Each main wheel of a 7.5 kg aircraft stands on one leg, which is also its only spring. One design must serve left and right.

Measure outward from the aircraft's centreline and up from the ground. The leg fastens under a flat plate at height 315 mm, which reaches 51.6 mm out and has M5 threads at 13 and 38 mm. The belly opening there is 49 mm long fore and aft. The wheel is 100 mm across and 22 mm wide, and turns on a 5 mm stub axle. The axle has an 11 mm collar, 4 mm thick, against the leg's outer face and a nut behind it. The wheel leans 10°, with its foot inward. The wheels should stand at least 750 mm apart, for steadiness on grass.

In a 3 g landing a wheel takes 111 N. Make 120 legs a year.

The leg must bend far and spring back, so I want a high yield at low weight: 7075-T6 plate, 6.35 mm thick, cut by laser and bent.

From the plate it bows down through 45° on a radius of 280 mm, runs straight for 156 mm and turns down at a knee to the axle. That puts the wheels about 815 mm apart. It is 41 mm wide at the root, clear of the opening, and tapers to 27 mm where the moment is small.

The hardest-worked place is the outer bolt hole: 111 N at 363 mm over a modulus of 239 mm³ gives 169 MPa, a third of yield.

This alloy cracks in tight bends, so the knee has an inside radius of 63 mm. Springback takes off a curvature of 3 x 503 / (71,700 x 6.35) = 0.0033 per mm, which means pressing it round a bar of about 102 mm and stretches the outer face by 6.35 / (102 + 6.35) = 5.9%. The bar's radius is then 51 mm, the usual least for this plate, which is 8 times its thickness. A knee of 54 mm would need a 90 mm bar, whose radius of 45 mm is 6 mm too tight. The 5.3 mm axle hole is drilled after bending. The leg is symmetrical fore and aft, so it fits either side.

The part in FreeCAD (millimetres):

```python
"""Main leg. Drawn with the span along x and up along y; the same piece left and right.

x = 0 is the aircraft's centreline, and y = 0 the underside of the leg's root, 308.65 above the ground.
"""

import math
import FreeCAD as App
import Part
from FreeCAD import Vector

SIDES = (1, -1)  # right, left
GEAR_Z = 315
GEAR_BOLTS = (13, 38)
LEG_T, LEG_WIDE, LEG_FROM, LEG_FLAT = 6.35, (41, 27), 2, 62  # sinks 10 when parked; a third of yield in a 3 g landing with full payload
BOW_R, BOW_ANGLE, CAMBER = 280, 45, 10
KNEE_R, FOOT = 63, 8  # the knee's inside radius, which 7075-T6 takes cold round a 102 bar, and the flat from it to the axle
KNEE_ANGLE = 90 + CAMBER - BOW_ANGLE
WHEEL_D = 100
WHEEL_WIDE = 22
AXLE_HOLE = 5.3
AXLE_COLLAR = (11, 4)
sin = lambda degrees: math.sin(math.radians(degrees))
cos = lambda degrees: math.cos(math.radians(degrees))
LEG_STRAIGHT = (GEAR_Z - LEG_T - BOW_R * (1 - cos(BOW_ANGLE)) - KNEE_R * (cos(BOW_ANGLE) + sin(CAMBER)) - FOOT * cos(CAMBER)
                - (LEG_T + AXLE_COLLAR[1] + WHEEL_WIDE / 2) * sin(CAMBER) - (WHEEL_D - WHEEL_WIDE) / 2 * cos(CAMBER) - WHEEL_WIDE / 2) / sin(BOW_ANGLE)


def along(x):
    """A step along the leg."""
    return App.Placement(Vector(x, 0, 0), App.Rotation())


def bend(radius, angle):
    """A step round a downward bend of the leg."""
    return App.Placement(Vector(0, 0, 0), App.Rotation(Vector(0, 0, 1), -angle), Vector(0, -radius, 0))


def leg_stations():
    """Places on the leg's underside, x along the leg and y through it: the start of the straight, its end, and the axle."""
    start = along(LEG_FLAT) * bend(BOW_R, BOW_ANGLE)
    end = start * along(LEG_STRAIGHT)
    return start, end, end * bend(KNEE_R, KNEE_ANGLE) * along(FOOT)


start, end, axle = leg_stations()
root, foot = LEG_WIDE
mid_bow = along(LEG_FLAT) * bend(BOW_R, BOW_ANGLE / 2)
mid_knee = end * bend(KNEE_R, KNEE_ANGLE / 2)

# The leg's side profile, as far as the axle
faces = []
for t in (0, LEG_T):
    at = lambda place, x=0: place.multVec(Vector(x, t, 0))
    faces.append([
        Part.LineSegment(Vector(LEG_FROM, t, 0), Vector(LEG_FLAT, t, 0)).toShape(),
        Part.Arc(Vector(LEG_FLAT, t, 0), at(mid_bow), at(start)).toShape(),
        Part.LineSegment(at(start), at(end)).toShape(),
        Part.Arc(at(end), at(mid_knee), at(axle, -FOOT)).toShape(),
        Part.LineSegment(at(axle, -FOOT), at(axle)).toShape(),
    ])
underside, top = faces
root_end = Part.LineSegment(Vector(LEG_FROM, LEG_T, 0), Vector(LEG_FROM, 0, 0)).toShape()
axle_end = Part.LineSegment(axle.multVec(Vector(0, 0, 0)), axle.multVec(Vector(0, LEG_T, 0))).toShape()
profile = Part.Face(Part.Wire(underside + [axle_end] + top[::-1] + [root_end]))
leg = profile.translated(Vector(0, 0, -root / 2)).extrude(Vector(0, 0, root))

# Taper from the root's width to the foot's
for side in SIDES:
    outline = [(0, root / 2), (LEG_STRAIGHT, foot / 2), (LEG_STRAIGHT + 80, foot / 2), (LEG_STRAIGHT + 80, root), (0, root), (0, root / 2)]
    waste = Part.Face(Part.makePolygon([Vector(x, -60, side * z) for x, z in outline])).extrude(Vector(0, 120, 0))
    leg = leg.cut(waste.transformed(start.toMatrix()))

# Round end about the axle
low, high = Vector(0, 0, -foot / 2), Vector(0, 0, foot / 2)
half_round = Part.Wire([Part.Arc(low, Vector(foot / 2, 0, 0), high).toShape(), Part.LineSegment(high, low).toShape()])
tip = Part.Face(half_round).extrude(Vector(0, LEG_T, 0))
leg = leg.fuse(tip.transformed(axle.toMatrix())).removeSplitter()

# Axle and gear bolt holes
axle_hole = Part.makeCylinder(AXLE_HOLE / 2, 4 * LEG_T, Vector(0, -2 * LEG_T, 0), Vector(0, 1, 0))
leg = leg.cut(axle_hole.transformed(axle.toMatrix()))
for x in GEAR_BOLTS:
    leg = leg.cut(Part.makeCylinder(5.5 / 2, LEG_T, Vector(x, 0, 0), Vector(0, 1, 0)))

result = leg
Part.show(result)
```
